An arm joins a walking figure's torso to the shaft of the cart that it pulls, and holds the pin that guides a leg.

- Datum: crank axis; x forward, z up, in mm.
- Torso: two upright tabs, 8.5 × 2.5, at x ±12.65, z 33.
- Guide pin: steel, 2 mm with knurl crests of 2.05, at (0, 33). It must sit firmly and presses sideways with 15 N. Its other end bears in a torso plate 13.7 mm inside the arm, with the leg between.
- Cart shaft: lies on the outer face. Two 2 × 5 tapping screws come through its 2.5 thickness, 7.5 apart, centred at (−15.7, −17), on a line that drops 1.8° toward the front. They carry about 4 N.
- The leg runs 2 mm inside the inner face, so no screw may stick out there.
- A collar on the crank sweeps a circle of 8.5 radius about the datum, in the arm's own plane.
- Dry indoor use, no glue, 40,000 a year.

The arm has to reach from shoulder to cart shaft round a turning collar. A flat bent shape does that, laser-cut from 2.5 mm plywood.

The shoulder is a 33.5 × 19 mm rectangle. Its two slots, 8.4 × 2.4 mm, are 0.1 mm tight on the torso's tabs and leave 2.9 mm of wood outside them. From there the arm slants back to an elbow and drops as a 14 mm wide forearm. Its front edge passes the collar's circle with about 0.8 mm to spare.

The guide pin's hole is 1.95 mm, so the knurl bites. The torso holds the pin's other end, so it doesn't pry in the hole: at 15 N the wood sees 15 / (2 × 2.5) = 3 MPa.

The hand is a 7 mm radius round two 1.5 mm pilots. A 5 mm screw ends flush with the inner face, so it bites only 2.5 mm, which is enough for 4 N. That holds for 2.5 mm sheet. If arm and cart shaft are both of the thinnest, 2.3 mm, the screw sticks out 5 − 2 × 2.3 = 0.4 mm, which the brief forbids, though the leg still passes 1.6 mm away. Such a batch needs a 0.5 mm washer under each screw's head, which leaves a bite of 2.2 mm.

The pin's hole and the pilots are drilled in a jig after cutting, because their fit matters more than that of the slots.

The part in CadQuery (millimetres):

```python
"""Arm, drawn flat: origin on the crank axis at mid-thickness, x forward, and y here is the brief's z."""

import cadquery as cq

PLY = 2.5
PLY_MEASURED = 2.5  # 2.3 to 2.7, entered for each batch of sheet; it sets the slots' width and nothing else
TAB_GRIP = 0.1  # a tab is this much longer and thicker than its slot
SLOT_W = PLY_MEASURED - TAB_GRIP
CORNER_R = 1.5
TAB = 8.5
PRESS_HOLE = 1.95  # 0.1 tight on the crests
SCREW_PILOT = 1.5
GEARBOX_W = 22.5
MOTOR_PLAY = 0.3  # the plates shut the TT gearmotor in, and take its torque
TORSO_ROOM = GEARBOX_W + MOTOR_PLAY  # between front and back plate
SHOULDER_H = 19
SHOULDER_Z = 33
SHOULDER_LOW = SHOULDER_Z - SHOULDER_H / 2
BODY_X = (TORSO_ROOM + PLY) / 2
SHOULDER_L = 33.5
ARM_ROOT = (-11.2, 5.2)  # back and front edge under the shoulder
ELBOW_Z = (6.2, 2.3)  # outer and inner corner
ELBOW_R = 3
FOREARM_W = 14
ELBOW_X = -16.7  # the elbow clears the crank pin's collar
HAND_X, HAND_Z = -15.7, -17
HAND_SCREW_PITCH = 7.5
CART_TILT = 1.8

half = FOREARM_W / 2
inner_elbow = (ELBOW_X + half, ELBOW_Z[1])
outer_elbow = (ELBOW_X - half, ELBOW_Z[0])

shoulder = (
    cq.Workplane("XY", origin=(0, SHOULDER_Z, 0))
    .box(SHOULDER_L, SHOULDER_H, PLY)
    .edges("|Z")
    .fillet(CORNER_R)
)
limb = (
    cq.Workplane("XY")
    .polyline([(HAND_X - half, HAND_Z), (HAND_X + half, HAND_Z), inner_elbow, (ARM_ROOT[1], SHOULDER_LOW),
               (ARM_ROOT[0], SHOULDER_LOW), outer_elbow])
    .close()
    .extrude(PLY / 2, both=True)
    .edges(cq.selectors.NearestToPointSelector((*inner_elbow, 0)) + cq.selectors.NearestToPointSelector((*outer_elbow, 0)))
    .fillet(ELBOW_R)
)
hand = cq.Workplane("XY", origin=(HAND_X, HAND_Z, 0)).circle(half).extrude(PLY / 2, both=True)

hand_screws = (
    cq.Workplane("XY", origin=(HAND_X, HAND_Z, 0))
    .transformed(rotate=(0, 0, -CART_TILT))
    .rarray(HAND_SCREW_PITCH, 1, 2, 1)
    .circle(SCREW_PILOT / 2)
    .extrude(PLY, both=True)
)
slots = (
    cq.Workplane("XY", origin=(0, SHOULDER_Z, 0))
    .rarray(2 * BODY_X, 1, 2, 1)
    .rect(SLOT_W, TAB - TAB_GRIP)
    .extrude(PLY, both=True)
)
press_hole = cq.Workplane("XY", origin=(0, SHOULDER_Z, 0)).circle(PRESS_HOLE / 2).extrude(PLY, both=True)

result = shoulder.union(limb).union(hand).cut(hand_screws).cut(slots).cut(press_hole)
```
